- Holds the cells of a toy's handset and forms the visible shoulder above the battery door.
- Datum: underside of the foot, midway across, 2 in from the thumb face; X toward the fingers, Z up, mm.
- Two AAA cells upright, 10.5 x 44.5 at most, axes at x 13, y ±5.45, middle at z 29.4, loaded from the finger side.
- Contacts, 0.4 thick and 8 deep: below, one 20.3 wide; above, two 9.4 wide, with 3.2 tails toward the thumb.
- Barbs 0.2 proud on the contacts' edges hold them. A pip 0.6 high meets each cell's plus end; a coil spring 6 wide, about 2.6 long under load, meets its minus end.
- Housing: two halves closing sideways, with grooves from x 2.3 to 3.7, z 4 to 42, out to y ±15.9. Its edge is at x 5 up to z 72.5, then leans forward to x 22.4 at z 106.4.
- A circuit board ends at x 1.2 above z 44; its leads need room.
- Door: meets the shoulder along a line from (x 5, z 53) to (19, 65). Its 2 x 10 screw, 5.8 of it plain neck, enters at z 58.2; head seat x 17, door 1 thick there.
- Grip under 40 wide.
- 100,000 a year.

Bay and shoulder could be two parts, but one moulding saves a joint and gives the door screw a firm root. It is black ABS, drawn along X.

The bay is a box 24.4 mm wide with 1.2 mm walls, open toward the fingers. Slots at its ends take the contacts. A low rib keeps a single cell in its own half; two cells of 10.5 mm have 0.4 mm between them and can touch each other before the rib, which their insulated jackets allow. Guides at the positive contacts hold a reversed cell's flat end off. Moulded seats for the contacts' barbs would be undercuts 0.2 mm deep and lock the core in the part, so the slots have plain sides; the steel barbs bite their own seats as the contacts are pushed in.

A flange 31.6 mm wide and 1.2 mm thick slides into both grooves, so closing the housing traps the box without screws. It stops at z 42; above that, the space behind the bay floor is left open for the board's leads.

The shoulder is a 1.3 mm skin that rises from the door's slanted seam to z 84 and narrows as it goes. It joins the bay's top through a short web. A 4.2 mm boss there takes the door screw: a 2.2 mm hole first, then a pilot over the screw's last 4.4 mm. Steps that shut mould on mould lean 3 degrees.

The model, in CadQuery:

```python
"""Battery box. The black shoulder. The bay under the door, and its flange, which lies in grooves of both halves"""

import math
import cadquery as cq

DRAFT, RIB_DRAFT, CURVE_DRAFT = 1.0, 0.6, 1.5
SHUT_DRAFT = 3  # of notches and windows along which one half of a mould shuts on the other
WALL = 1.2
PLAY = 0.1
CORNER_R = WALL / 2
SCREW_L = 6
PILOT = 1.6
CLEARANCE = 2.2
BOSS_D = 4.2
DOOR_SCREW_L = 10
KEEPER_T = 1
DOOR_SCREW_GRIP = 4.4
CELL_L = 44.3
CELL_Y = 5.45
CONTACT_T = 0.4
CONTACT_W = 9.4
CONTACT_H = 8
TAIL_W = 3.2
TAIL_TOP = 9.6
SPRING_D = 6
SPRING_L = 2.6
PIP_H = 0.6
BAY_L, BAY_W, BAY_DEEP, BAY_GUIDE = CELL_L + SPRING_L + PIP_H + 2 * CONTACT_T, 22, 5.5, 1.55
GRIP_HALF = 17.5
RIM_X = 5
SHOULDER_Z = 72.5
HAND_WALL = 1.3
SHIELD_TOP, SHIELD_X = 106.4, 22.4
COWL = ((0, 17, 23.4, 3.6), (25, 17, 23.7, 3.6), (50, 17, 24, 3.6), (55, 17, 23.2, 3.6), (62, 16.9, 17.6, 3.6), (69, 16.4, 13.6, 3.4), (76, 13.8, 12.8, 3), (81, 9.8, 12.6, 3), (84, 4, 10.5, 3))
COWL_BASE, COWL_SPLIT = 3.5, ((RIM_X, 53), (19, 65))
HAND_BAY_AT, HAND_FLANGE_X, HAND_FLANGE_HALF, HAND_FLANGE_TOP = (13, 0, 29.4), 2.4, 15.8, 42
HAND_DOOR_SCREW = (17, 58.2)


def tan(degrees):
    return math.tan(math.radians(degrees))


def block(x0, x1, y0, y1, z0, z1, draft=0.0, r=0.0, on="XY"):
    """The rectangle at z1, growing toward z0 by the draft."""
    sections = []
    for z, grow in ((z0, tan(draft) * abs(z1 - z0)), (z1, 0)):
        section = (
            cq.Workplane(on)
            .workplane(offset=z)
            .center((x0 + x1) / 2, (y0 + y1) / 2)
            .rect(x1 - x0 + 2 * grow, y1 - y0 + 2 * grow)
            .val()
        )
        sections.append(section.fillet2D(r + grow, section.Vertices()) if r else section)
    return cq.Workplane(obj=cq.Solid.makeLoft(sections, True))


def post(y, z, x0, x1, d, draft):
    """Diameter d at x1, growing toward x0 by the draft."""
    high = abs(x1 - x0)
    return cq.Workplane(obj=cq.Solid.makeCone(
        d / 2 + tan(draft) * high, d / 2, high, cq.Vector(x0, y, z), cq.Vector(x1 - x0, 0, 0)))


def spaced(rows, count):
    """Rows at even steps, on curves that pass through the given ones and never overshoot them."""
    steps = [math.dist(a[:3], b[:3]) for a, b in zip(rows, rows[1:])]
    rates = [[(v - u) / h for u, v in zip(a, b)] for a, b, h in zip(rows, rows[1:], steps)]
    slopes = [rates[0], *([2 * p * q / (p + q) if p * q > 0 else 0 for p, q in zip(a, b)] for a, b in zip(rates, rates[1:])), rates[-1]]
    run, out = [sum(steps[:k]) for k in range(len(steps) + 1)], []
    for i in range(count):
        s = i * run[-1] / (count - 1)
        k = min(sum(start <= s for start in run) - 1, len(steps) - 1)
        t, h = (s - run[k]) / steps[k], steps[k]
        out.append(tuple((1 + 2 * t) * (1 - t) ** 2 * a + t * (1 - t) ** 2 * h * p + t * t * (3 - 2 * t) * b + t * t * (t - 1) * h * q
                         for a, b, p, q in zip(rows[k], rows[k + 1], slopes[k], slopes[k + 1])))
    return out


def oval(degrees, n):
    """A point on the unit oval of fullness n: 2 is a circle, 6 nearly a square."""
    c, s = math.cos(math.radians(degrees)), math.sin(math.radians(degrees))
    r = (abs(c) ** n + abs(s) ** n) ** (-1 / n)
    return r * c, r * s


def inside(rows, wall):
    """The rows of the surface that lies one wall inside."""
    if not wall:
        return rows
    fine, out = spaced(rows, 600), []
    first, last = rows[0][0] + wall * 0.999, rows[-1][0] - wall * 0.999
    for k in range(61):
        x = (first + last - (last - first) * math.cos(k * math.pi / 60)) / 2
        near = [(row, math.sqrt(wall ** 2 - (row[0] - x) ** 2)) for row in fine if abs(row[0] - x) <= wall]
        out.append((x, min(row[1] - drop for row, drop in near), min(row[2] - drop for row, drop in near), near[len(near) // 2][0][3]))
    return tuple(out)


def hull(rows, base, wall=0.0, count=14):
    """A smooth half body along X that stands on base."""
    sections = []
    for x, half, crown, n in spaced(inside(rows, wall), count):
        high = crown - base
        lean = tan(CURVE_DRAFT) * abs(high)
        points = [cq.Vector(x, (half - lean * v) * u, base + high * v) for u, v in (oval(15 * k, n) for k in range(13))]
        ways = [cq.Vector(0, -lean, way * high) * (math.pi / 12) for way in (1, -1)]
        sections.append(cq.Wire.assembleEdges([
            cq.Edge.makeSpline(points, ways, parameters=list(range(13)), scale=False),
            cq.Edge.makeLine(points[-1], points[0]),
        ]))
    return cq.Solid.makeLoft(sections)


def bay_pocket(mouth):
    """The room for two cells, with a rib between them, plain slots for the contacts, whose barbs bite their own seats, and ways for their tails."""
    end, grip, guide_end = BAY_L / 2, CONTACT_W / 2 - 0.045, -2

    def slot(s, y, half, deep, top=CONTACT_H / 2):
        upper, lower = (tan(RIB_DRAFT) * (CONTACT_H / 2 - z) for z in (top, mouth))
        return (
            cq.Workplane("XZ", origin=(0, y, 0))
            .polyline([(s * (end + upper), top), (s * (end + lower), mouth), (s * (end - deep - lower), mouth), (s * (end - deep - upper), top)])
            .close()
            .extrude(half, both=True)
        )

    rib = (
        cq.Workplane("YZ")
        .polyline([(-1.6, BAY_DEEP), (1.6, BAY_DEEP), (0.45, 2.9), (-0.45, 2.9)])
        .close()
        .extrude(end - 6, both=True)
    )
    pocket = (
        block(-end + BAY_GUIDE, end - BAY_GUIDE, -BAY_W / 2, BAY_W / 2, mouth, BAY_DEEP, RIB_DRAFT)
        .faces(">Z").edges().fillet(CORNER_R)
        .cut(rib)
        .union(slot(-1, 0, CELL_Y + SPRING_D / 2 + 0.5, 2))
        .union(slot(-1, 0, CELL_Y + grip, CONTACT_T + PLAY / 2))
    )
    for s in (1, -1):
        pocket = pocket.union(slot(s, 0, CELL_Y + grip, 2, guide_end))
    for y in (CELL_Y, -CELL_Y):
        pocket = (
            pocket.union(slot(1, y, SPRING_D / 2 + 0.5, 2))
            .union(slot(1, y, grip, CONTACT_T + PLAY / 2))
            .union(slot(1, y, TAIL_W / 2 + 0.3, 2, TAIL_TOP))
        )
    return pocket


FACING = cq.Location(cq.Plane((0, 0, 0), (0, 0, 1), (1, 0, 0)))  # turns X up the grip and Z toward the fingers
HAND_BAY = cq.Location(cq.Plane(HAND_BAY_AT, (0, 0, 1), (-1, 0, 0)))  # turns X up the grip and Z toward the thumb


def cowl(wall=0.0):
    return cq.Workplane(obj=hull(COWL, COWL_BASE - wall / 2, wall, 36).moved(FACING))


def behind_rim(gap=0.0):
    """All that lies on the thumb's side of the housing's edge."""
    return (
        cq.Workplane("XZ")
        .polyline([(RIM_X + gap, -10), (RIM_X + gap, SHOULDER_Z), (SHIELD_X + gap, SHIELD_TOP), (-40, SHIELD_TOP), (-40, -10)])
        .close()
        .extrude(30, both=True)
    )


def cowl_side(side, gap=0.0):
    """All that lies above (1) or below (-1) the slanted seam between the battery box and its door."""
    (x0, z0), (x1, z1) = COWL_SPLIT
    rise = (z1 - z0) / (x1 - x0)
    return (
        cq.Workplane("XZ")
        .polyline([(-5, z0 + gap - (x0 + 5) * rise), (35, z0 + gap + (35 - x0) * rise), (35, 55 + side * 70), (-5, 55 + side * 70)])
        .close()
        .extrude(30, both=True)
    )


def under_bay():
    """The room for the board's parts between the bay's floor and the thumb face."""
    floor, top = HAND_BAY_AT[0] - BAY_DEEP - WALL, HAND_BAY_AT[2] + BAY_L / 2 + WALL
    return block(-GRIP_HALF + 3, GRIP_HALF - 3, HAND_FLANGE_TOP, top + 2, HAND_FLANGE_X - 1, floor, SHUT_DRAFT, on="YZ")


axis, _, middle = HAND_BAY_AT
low, top, half = middle - BAY_L / 2 - WALL, middle + BAY_L / 2 + WALL, BAY_W / 2 + WALL
screw_x, screw_z = HAND_DOOR_SCREW
floor, seat, tip = axis - BAY_DEEP - WALL, screw_x - KEEPER_T, screw_x - DOOR_SCREW_L

hollow = (
    block(-BAY_W / 2, BAY_W / 2, low + WALL, top + 1, HAND_FLANGE_X - 1, floor, DRAFT, on="YZ")
    .faces(">X").edges().fillet(CORNER_R)
)
bay = (
    block(-half, half, low, top, HAND_FLANGE_X, axis + 4.2, RIB_DRAFT, 1, "YZ")
    .union(block(-HAND_FLANGE_HALF, HAND_FLANGE_HALF, low, HAND_FLANGE_TOP, HAND_FLANGE_X, HAND_FLANGE_X + WALL, on="YZ"))
    .cut(hollow)
    .union(block(1 - half, half - 1, top - 0.5, top + 0.9, floor, floor + WALL, on="YZ"))  # joins bay and shoulder
)
for root, end, side in ((floor, seat, 1), (seat, tip - 1.5, -1)):
    bay = bay.union(post(0, screw_z, root, end, BOSS_D, DRAFT).cut(cowl_side(side, 0.8)))

# The cored hole for a tapping screw; it has its nominal size half way along the thread
mouth, bottom, lead = tip + DOOR_SCREW_GRIP, tip - 0.5, 0.3
pilot_r = (PILOT + tan(DRAFT) * (SCREW_L - WALL)) / 2
pilot = (
    cq.Workplane("XY", origin=(0, 0, screw_z))
    .polyline([(mouth, 0), (mouth, pilot_r + lead), (mouth - lead, pilot_r), (bottom, pilot_r - tan(DRAFT) * (mouth - bottom)), (bottom, 0)])
    .close()
    .revolve(360, (0, 0, 0), (1, 0, 0))
)

box = (
    cowl()
    .cut(cowl(HAND_WALL).cut(cowl_side(-1, 1.6)))
    .cut(behind_rim(PLAY / 2))
    .cut(cowl_side(-1))
    .union(bay)
    .cut(under_bay())
    .cut(cq.Workplane(obj=bay_pocket(-BAY_DEEP).val().moved(HAND_BAY)))
    .cut(post(0, screw_z, seat, mouth, CLEARANCE, RIB_DRAFT))
    .cut(pilot)
)

result = box
```
